Background: a milling fixture's clamp plate slides on four posts that move with it. 240 posts are needed a year.

Measured down from the plate's underside, with the fixture clamped:

- the plate above is aluminium, 12 mm thick, with an 8 H7 hole
- a fixed bronze bush, bore 8 mm and 24 mm long, with a wiper at each end; the upper wiper begins at 6 mm, the lower one ends at 36.3 mm
- the plate rises 18.2 mm to open, and the post must not leave the lower wiper
- it may sink 1.5 mm with no work loaded; the table is 109 mm down

The eight holes of plate and base are each placed within 0.03 mm, and the plate must be free to tilt slightly. Worst bending is 7.7 N m per post, or 15.3 N m with a failed air regulator. Emulsion and chips reach the post all day.

Open, the lower wiper's end is 36.3 + 18.2 = 54.5 mm below the plate, so the post reaches 56 mm. Its running part is 7.92 mm in diameter. The 0.08 mm of play in the bush absorbs hole errors and lets the plate tilt.

Bending gives 7,660 / 48.8 = 157 MPa, and about 314 MPa with a failed regulator. Stainless 420 at 52 HRC bears that, resists emulsion and gives the wipers a hard surface.

The post is pressed in from above until its 11 x 3 mm head lands on the plate. The pressed part is 8.03 mm, led in by a 0.5 mm taper, so the thinner running part slips through first. A 7.4 mm relief, 1 mm long, lets the grinding wheel run out under the head. It is turned, hardened, ground and passivated.

CAD program (CadQuery, mm):

```python
"""Guide post. Pressed into the clamp plate up to its head, and running in its bush from there on.

Z runs up from the post's lower end; the plate's underside lies at Z = 56.
"""

import cadquery as cq

EDGE = 0.5  # chamfer on the head's upper rim
LEAD = 0.3  # lead-in of small fits
POST_D = 8
POST_L, POST_HEAD_D, POST_HEAD_H, POST_NECK, POST_NECK_D = 71, 11, 3, 1, 7.4
POST_PRESS, POST_LEAD = 0.03, 0.5  # interference in the clamp plate, and the taper that leads it in
POST_PLAY = 0.08  # in the bush: takes up the positions of eight holes and the clamp plate's tilt onto unequal blanks
CLAMP_T = 12
POST_FREE = POST_L - POST_HEAD_H - CLAMP_T

running, pressed = (POST_D - POST_PLAY) / 2, (POST_D + POST_PRESS) / 2
post = (
    cq.Workplane("XZ")
    .lineTo(running, 0)
    .lineTo(running, POST_FREE)
    .lineTo(pressed, POST_FREE + POST_LEAD)
    .lineTo(pressed, POST_FREE + CLAMP_T - POST_NECK)
    # grinding relief and head
    .lineTo(POST_NECK_D / 2, POST_FREE + CLAMP_T - POST_NECK)
    .lineTo(POST_NECK_D / 2, POST_L - POST_HEAD_H)
    .lineTo(POST_HEAD_D / 2, POST_L - POST_HEAD_H)
    .lineTo(POST_HEAD_D / 2, POST_L)
    .lineTo(0, POST_L)
    .close()
    .revolve(360, (0, 0, 0), (0, 1, 0))
    .faces("<Z").edges().chamfer(LEAD)
    .faces(">Z").edges().chamfer(EDGE)
)

result = post
```
